- Fixes an upright post, which holds a small air cylinder, to the tooling plate of an inspection station.
- Datum: middle of the post's back face at plate level; y runs away from the post. Millimetres.
- Post: 70 wide, 10 thick, with M5 screws coming through it at x ±14, 6 high.
- Gusset: 10 thick, 47 long, standing on the foot along x = 0, with an M5 thread in its underside at y 28.
- Plate: M5 threads at x ±25, y 14 and 39. Two 6 mm pins at x ±13, y 39, stand 10 high.
- Behind, a hose grommet begins at y 58.
- Load: the cylinder pushes the post backwards with up to 100 N, 330 above the plate.
- 12 a year, in a dry workshop.

The foot turns a push high on the post into pull on a few small screws. At 100 N x 330 mm = 33 N·m it tips about its rear edge. The front pair of plate screws, 36 mm from that edge, would take 33,000 / 36 / 2 = 460 N each if they held alone, which is easy for M5.

It is a block of 6061, 70 x 50 x 12 mm, milled and anodised. The width matches the post, and the depth carries the gusset and stays clear of the grommet. At 12 mm thick, the post's screws enter the middle of the front edge, in threads 13 mm deep.

Plate screws sink from above. The gusset's screw sinks from below, so it has to go in before the foot is mounted. Two reamed 6 mm holes drop over the pins, and the post returns to its place after service.

The part in OpenSCAD (millimetres):

```openscad
// Post foot.

$fn = 96;
eps = 0.01;

// M5 screws
M = 5;
PITCH = 0.8;
TAP_DRILL = 4.2;
CLEARANCE = 5.5;
COUNTERBORE = [9.5, 5.3];  // diameter, depth

DRILL_POINT = 118;
LEAD_IN = 0.5;
SMALL_DOWEL = 6;
POST_W = 70;
SHOE_L = 50;
SHOE_T = 12;
POST_FOOT_SCREWS = [for (x = [-25, 25], y = [14, 39]) [x, y]];
POST_FOOT_DOWELS = [[-13, 39], [13, 39]];
POST_LOW_SCREWS = [-14, 14];
GUSSET_FOOT_SCREW = 28;

function point_length(d) = d / 2 / tan(DRILL_POINT / 2);

// Each hole starts at z = 0 and runs along +z.

module tapped(length) {
    depth = length + ceil(2.5 * PITCH);
    rotate_extrude()
        polygon([
            [0, -eps],
            [M / 2, -eps],
            [M / 2, length],
            [TAP_DRILL / 2, length],
            [TAP_DRILL / 2, depth],
            [0, depth + point_length(TAP_DRILL)]
        ]);
}

module counterbored(depth) {
    translate([0, 0, -eps]) {
        cylinder(d = CLEARANCE, h = depth + 2 * eps);
        cylinder(d = COUNTERBORE[0], h = COUNTERBORE[1] + eps);
    }
}

module lead_in(d) {
    translate([0, 0, -eps])
        cylinder(r1 = d / 2 + LEAD_IN + eps, r2 = d / 2 - eps, h = LEAD_IN + 2 * eps);
}

// An H7 hole with a lead-in.
module fitted(d, depth) {
    translate([0, 0, -eps])
        cylinder(d = d, h = depth + 2 * eps);
    lead_in(d);
    translate([0, 0, depth])
        mirror([0, 0, 1])
            lead_in(d);
}

difference() {
    translate([-POST_W / 2, 0, 0])
        cube([POST_W, SHOE_L, SHOE_T]);

    for (p = POST_FOOT_SCREWS)
        translate([p[0], p[1], SHOE_T])
            mirror([0, 0, 1])
                counterbored(SHOE_T);

    translate([0, GUSSET_FOOT_SCREW, 0])
        counterbored(SHOE_T);

    for (x = POST_LOW_SCREWS)
        translate([x, 0, SHOE_T / 2])
            rotate([-90, 0, 0])
                tapped(13);

    for (p = POST_FOOT_DOWELS)
        translate([p[0], p[1], 0])
            fitted(SMALL_DOWEL, SHOE_T);
}
```
